Each gripper has two of these finger carriers (1,200 a year), the second turned half round z, sharing a greased channel 16 wide and 19.05 high whose walls end at x = ±34.15. Measured from the gripper's middle at mid-channel, jaws closed, a 45° ramp lying between y −0.3 and −4.5 sinks 9.7 mm to push the part 9.5 mm outward by a face on x = z + 5.3 (272 N), and rises to draw it back by one on x = z − 18.9 (236 N); an 8 mm rod above and a 5 mm pin below stand on the z axis. The finger bolts on at x = 40.6 with M4 screws at z ±5 and 6 mm sleeves, loads the part with the drive force 75 mm below mid-channel and 15 N sideways, and a wiper rubs where the part leaves the housing.

Guide length is the problem, because the finger pulls 75 mm off the channel. A half-width tail passes the other jaw's tail and gives about 50 mm of guide closed and 40 mm open. The solid head starts at x = 23.9, so when open only 0.7 mm of it would stay between the walls. Two 3 mm cheeks carry its full width in to x = 16, and the tail's end is stepped down to nest between the other jaw's cheeks.

The ramp runs in a slanted slot with 0.05 mm of play square to each face. Behind the slot, 3.4 mm of steel remains. Pockets clear the rod and the pin over the whole stroke.

I mill it from 16MnCr5, case-harden it, grind the running faces and plate them with hard chrome. The hardening stops short of the M4 threads, which stay tough.

The part in CadQuery (millimetres):

```python
"""Jaw."""

from math import radians, sqrt, tan
import cadquery as cq

INCH = 25.4
LENGTH = 76.5
BASE_EDGE = 0.4
LEAD = 0.3
CHANNEL_W, CHANNEL_H = 16, 0.75 * INCH
STROKE = 0.375 * INCH  # of each jaw
PLAY = 0.1  # of the jaw in its channel, across and in height, as cut; the coats take up about half of it
RAMP_PLAY = 0.04  # at the outer side of each ramp, likewise
SLOT_PLAY = 0.05  # square to each face of a ramp, as ground: once plated, a jaw still rocks onto its guides and not onto the wedge
LOST = 0.18  # at each reversal, in the play of the coated jaws and ramps
TRAVEL = STROKE + LOST  # of the ramp, up and down
ROD = 8
RAMP_H, RAMP_W = 9, 4.5
RAMP_OPEN, RAMP_CLOSE = 14.5, -9.7  # where the opening and the closing face meet the top
ROOT_R = 0.5  # in the inside corners of the hardened pieces
GUIDE_PIN_D = 5
JAW_W, JAW_H = CHANNEL_W - PLAY, CHANNEL_H - PLAY
JAW_END, JAW_CORNER = 40.6, 0.8
JAW_RELIEF = 0.3  # round the rod and the guide pin
FINGER_PITCH = 10
JAW_Z = CHANNEL_H / 2
SLOT_DEPTH, SLOT_R = RAMP_W + RAMP_PLAY, 0.65  # walls and floor are ground, and the wheel runs out in this radius
PIN_RELIEF = GUIDE_PIN_D / 2 + JAW_RELIEF
JAW_HEAD, CHEEK_X, CHEEK_T = 23.9, 16, 3
NEST_GAP, NEST_R, TAIL_GAP = 0.5, 3, 0.4  # the jaws never touch each other
CHEEK_CORNER, TAIL_CORNER = 1.5, 2.2
JAW_TAIL, TAIL_STEP = NEST_GAP - JAW_HEAD, NEST_GAP - CHEEK_X
FORK_H = JAW_H - 2 * CHEEK_T
TAIL_H = FORK_H - 2 * NEST_GAP
FINGER_THREAD = dict(d=4, depth=10, mouth=0, core=3.3, drilled=12)
SLEEVE_SEAT = dict(d=6, depth=2.5, mouth=6.6, core=6, drilled=2.5, point=180)  # 6 H7 for a locating sleeve
FINGER_HOLES = [(0, s * FINGER_PITCH / 2) for s in (-1, 1)]


def turned(*profile):
    """A solid of revolution about z through (radius, z) corners."""
    return cq.Workplane("XZ").polyline(list(dict.fromkeys(profile))).close().revolve(360, (0, 0, 0), (0, 1, 0))


def point_length(d, angle):
    return round(d / 2 / tan(radians(angle / 2)), 3)


def drilled(face, places, d, depth, mouth, core, drilled, point=140):
    """The metal that a hole takes away at each place on a face."""
    mouth = max(mouth, d)
    shape = turned((0, 0), (mouth / 2, 0), (d / 2, (d - mouth) / 2), (d / 2, -depth), (core / 2, -depth),
                   (core / 2, -drilled), (0, -drilled - point_length(core, point))).val()
    return face.pushPoints(places).eachpoint(lambda loc: shape.moved(loc), True)


def box_outline(x0, x1, y0, y1):
    return [(x1, y0), (x1, y1), (x0, y1), (x0, y0)]


def pocket(outline, depth, root=ROOT_R, end_r=0):
    """The metal that a pocket with rounded floor corners takes away, from beside the jaw towards -y; its +x end can be rounded in plan too."""
    room = cq.Workplane("XZ", origin=(0, JAW_W, 0)).polyline(outline).close().extrude(depth)
    if end_r:
        room = room.edges("|Y and >X").fillet(end_r)
    return room.faces("<Y").edges().fillet(root)


def above_and_below(half):
    """An outline from its upper half, as (x, z)."""
    return half + [(x, -z) for x, z in reversed(half)]


def slot_outline(past=0):
    """The slanted slot in a jaw as (x, z) from the part's origin, run on by past; its upright wall clears the rod."""
    shift, play = JAW_Z - TRAVEL - RAMP_H, SLOT_PLAY * sqrt(2)
    opening, closing = RAMP_OPEN + shift + play, RAMP_CLOSE + shift - play
    relief, z, tail = -(ROD / 2 + TRAVEL + JAW_RELIEF), JAW_H / 2 + past, JAW_TAIL - past
    return [(opening - z, -z), (opening + z, z), (relief, z), (relief, relief - closing), (tail, tail - closing), (tail, -z)]


def make_jaw():
    """The right jaw; x = 0 is the gripper's middle when it is closed."""
    jaw = (
        cq.Workplane("YZ", origin=(JAW_TAIL, 0, 0))
        .rect(JAW_W, JAW_H)
        .extrude(JAW_END - JAW_TAIL)
        .edges("|X")
        .chamfer(JAW_CORNER)
        .faces(">X")
        .edges()
        .chamfer(BASE_EDGE)
    )

    # The tail is half as wide as the head and passes the other jaw's tail; the cheeks are left standing
    z = FORK_H / 2
    fork = above_and_below([(-LENGTH, JAW_H), (CHEEK_X, JAW_H), (CHEEK_X, z + CHEEK_CORNER), (CHEEK_X + CHEEK_CORNER, z), (JAW_HEAD, z)])
    jaw = jaw.cut(pocket(fork, JAW_W + TAIL_GAP / 2, end_r=NEST_R))

    # The tail's end is stepped down
    z = TAIL_H / 2
    steps = (
        cq.Workplane("XZ")
        .polyline(above_and_below([(-LENGTH, JAW_H), (TAIL_STEP, JAW_H), (TAIL_STEP, z), (JAW_TAIL + TAIL_CORNER, z), (JAW_TAIL, z - TAIL_CORNER)]))
        .close()
        .extrude(JAW_W, both=True)
        .edges("|Y and >X")
        .filter(lambda e: abs(e.Center().z) < JAW_H / 2)
        .fillet(NEST_R)
    )
    jaw = jaw.cut(steps)

    # Slot for one ramp of the wedge, its lead-in, and room for the guide pin
    jaw = jaw.cut(pocket(slot_outline(2), JAW_W + SLOT_DEPTH, SLOT_R))
    lead_in = (
        cq.Workplane("XZ", origin=(0, -TAIL_GAP / 2, 0))
        .polyline(slot_outline(2))
        .close()
        .offset2D(LEAD, "intersection")
        .extrude(LEAD, taper=45)
    )
    jaw = jaw.cut(lead_in)
    jaw = jaw.cut(pocket(box_outline(-TRAVEL - PIN_RELIEF, PIN_RELIEF, -JAW_H, 0), JAW_W + PIN_RELIEF))

    # Finger mounting
    face = cq.Workplane("YZ", origin=(JAW_END, 0, 0))
    jaw = jaw.cut(drilled(face, FINGER_HOLES, **FINGER_THREAD))
    return jaw.cut(drilled(face, FINGER_HOLES, **SLEEVE_SEAT))


result = make_jaw()
```
